- Carries the back rail that keeps a suitcase off the wall on a luggage rack.
- Stands plumb on a leg of 40 × 20 × 1.2 mm polished 304 tube that leans 39°. Datum: the point where the two centre lines meet.
- Back rail: 30 × 15 mm flat-oval tube, level, welded to the inboard face with its centre 129 mm above the datum. Its whole end must land on flat metal.
- A push-in cap, made to suit, closes the top.
- Load: 100 N backwards at the rail.
- Joints are dressed and polished; they are in full view.
- Two per rack, 10,000 a year, left and right.

The joint to the leg is on show, so the upright is the same 40 × 20 × 1.2 mm stainless tube. Cutting both tubes at 19.5°, half of the 39° bend, makes the walls meet all round for a clean TIG weld.

The load hardly matters: 100 N × 129 mm is 12.9 N m, or about 9 MPa.

I cut the top at 19.5° too, sloping the opposite way. One saw angle then serves both ends, and with no holes the piece fits left or right. The length is 142 mm on the centre line. That leaves about 2 mm of flat face between the rail's end and the sloping cut at their closest, so the rail still lands wholly on the tube.

CAD program (CadQuery, mm):

```python
"""Upright."""

from math import radians, tan
import cadquery as cq

LEG_W, LEG_T, LEG_R, WALL = 40, 20, 2, 1.2  # the wall bears the bars' end moments
LEAN = 39  # of the legs, from plumb
KNEE_MITRE = LEAN / 2
UPRIGHT_L = 142


def mitre(z, angle):
    """The line of a slanted cut across a leg tube, as two (y, z) points beyond its sides."""
    rise = LEG_W * tan(radians(angle))
    return [(-LEG_W, z - rise), (LEG_W, z + rise)]


def leg_tube(low, high):
    """Leg tube along z between two cuts, each (z, angle)."""
    base = cq.Workplane("XY", origin=(0, 0, low[0] - LEG_W))
    length = high[0] - low[0] + 2 * LEG_W
    bore = (
        base.rect(LEG_T - 2 * WALL, LEG_W - 2 * WALL)
        .extrude(length)
        .edges("|Z")
        .fillet(LEG_R - WALL)
    )
    tube = base.rect(LEG_T, LEG_W).extrude(length).edges("|Z").fillet(LEG_R).cut(bore)
    between_cuts = (
        cq.Workplane("YZ")
        .polyline(mitre(*low) + mitre(*high)[::-1])
        .close()
        .extrude(LEG_T, both=True)
    )
    return tube.intersect(between_cuts)


UPRIGHT_CUTS = (0, -KNEE_MITRE), (UPRIGHT_L, KNEE_MITRE)

result = leg_tube(*UPRIGHT_CUTS)
```
